Job: the glowing window in the front of a robot's lid. Blue and green LEDs sit about 22 mm behind it and should read as an even patch of colour, not as dots.

The opening in the lid is 200 mm wide and 140 mm high seen from the front, with R18 corners. Take its centre as datum. The lid is 3 mm thick there and leans back by about 10°. Across its width it curves at a radius of about 1500 mm; up and down it is practically straight. Behind the opening is a ledge that reaches 7 mm inward all round and follows the same curve, level with the lid's inner face. The window should lie flush with the outside, so that a cloth wipes straight over it. No load beyond wiping. We need 150 a year and can't pay for a mould.

Opal acrylic scatters the LEDs' light and is sold as flat sheet, so it needs no mould. The lid curves in one direction only, and a flat blank can follow that. Cast acrylic shrinks by about 2% when it is first heated for forming, which would take 4 mm off the width. So I heat the sheet once, lying flat and free to shrink, before I laser-cut the outline and bend it hot over a form to an inner radius of 1500 mm. Over this width the bend is only 3.3 mm deep.

The sheet is 3 mm thick, the same as the lid. Resting on the ledge, it comes out flush.

The gap is 0.6 mm all round, so the piece is 198.8 mm wide. Because the lid leans back, an opening that looks 140 mm high is about 142 mm along the surface, and the blank is about 141 mm high. Its corners are R18 like the opening's. The ledge backs about 6 mm of its edge, which is room for the adhesive, so I need no holes or clips.

The part in CadQuery (millimetres):

```python
"""Front diffuser, drawn in its place on the robot: x is forward, z up, and the origin is on the floor between the drive wheels.

The centre of the lid's opening is at y = 0, z = 782.
"""

import cadquery as cq

UP = cq.Vector(0, 0, 1)
WALL = 3
CROWN = 12  # each face bulges so far between its corners
BODY_ROWS = [(255, 303, -273, 253, 45, 105), (620, 260, -232, 222, 48, 92), (960, 198, -176, 179, 55, 80)]
PANEL_Z, PANEL_W, PANEL_H, PANEL_R, PANEL_CROWN_R = 782, 200, 140, 18, 1500
PANEL_PLAY = 0.6


def plan(row, inset=0):
    """The base's outline at one height: four crowned faces with round corners."""
    z, front, rear, half, front_r, rear_r = row
    front, rear, half = front - inset, rear + inset, half - inset
    middle = (front + rear) / 2
    outline = (
        cq.Workplane("XY", origin=(0, 0, z))
        .moveTo(front - CROWN, CROWN - half)
        .threePointArc((front, 0), (front - CROWN, half - CROWN))
        .threePointArc((middle, half), (rear + CROWN, half - CROWN))
        .threePointArc((rear, 0), (rear + CROWN, CROWN - half))
        .threePointArc((middle, -half), (front - CROWN, CROWN - half))
        .wire()
    )
    face = cq.Face.makeFromWires(outline.val())
    face = face.fillet2D(front_r - inset, [v for v in face.Vertices() if v.X > 0])
    face = face.fillet2D(rear_r - inset, [v for v in face.Vertices() if v.X < 0])
    return face.outerWire()


def base_body(inset=0):
    return cq.Solid.makeLoft([plan(row, inset) for row in BODY_ROWS])


def on_skin(solid, z):
    """The point where a level line from inside comes out at the front, and the skin's outward normal there."""
    line = cq.Edge.makeLine(cq.Vector(0, 0, z), cq.Vector(500, 0, z))
    point = max((cq.Vector(v.toTuple()) for v in line.intersect(solid).Vertices()), key=lambda p: p.x)
    normal = cq.Workplane(obj=solid).faces(">X").val().normalAt(point)
    return point, normal


def diffuser_seat():
    """The plane that touches the diffuser's inside along its crown, and the diffuser's width, height and corner radius."""
    point, normal = on_skin(base_body(WALL / 2), PANEL_Z)
    seat = cq.Plane(origin=point - normal * (WALL / 2), xDir=UP.cross(normal), normal=normal)
    return seat, (PANEL_W - 2 * PANEL_PLAY, PANEL_H / seat.yDir.z - 2 * PANEL_PLAY, PANEL_R)


seat, (width, height, corner_r) = diffuser_seat()

drum = (
    cq.Workplane(cq.Plane(origin=seat.origin - seat.zDir * PANEL_CROWN_R, xDir=seat.xDir, normal=seat.yDir))
    .circle(PANEL_CROWN_R + WALL)
    .circle(PANEL_CROWN_R)
    .extrude(PANEL_H, both=True)
)

result = (
    cq.Workplane(seat)
    .placeSketch(cq.Sketch().rect(width, height).vertices().fillet(corner_r))
    .extrude(20, both=True)
    .intersect(drum)
)
```
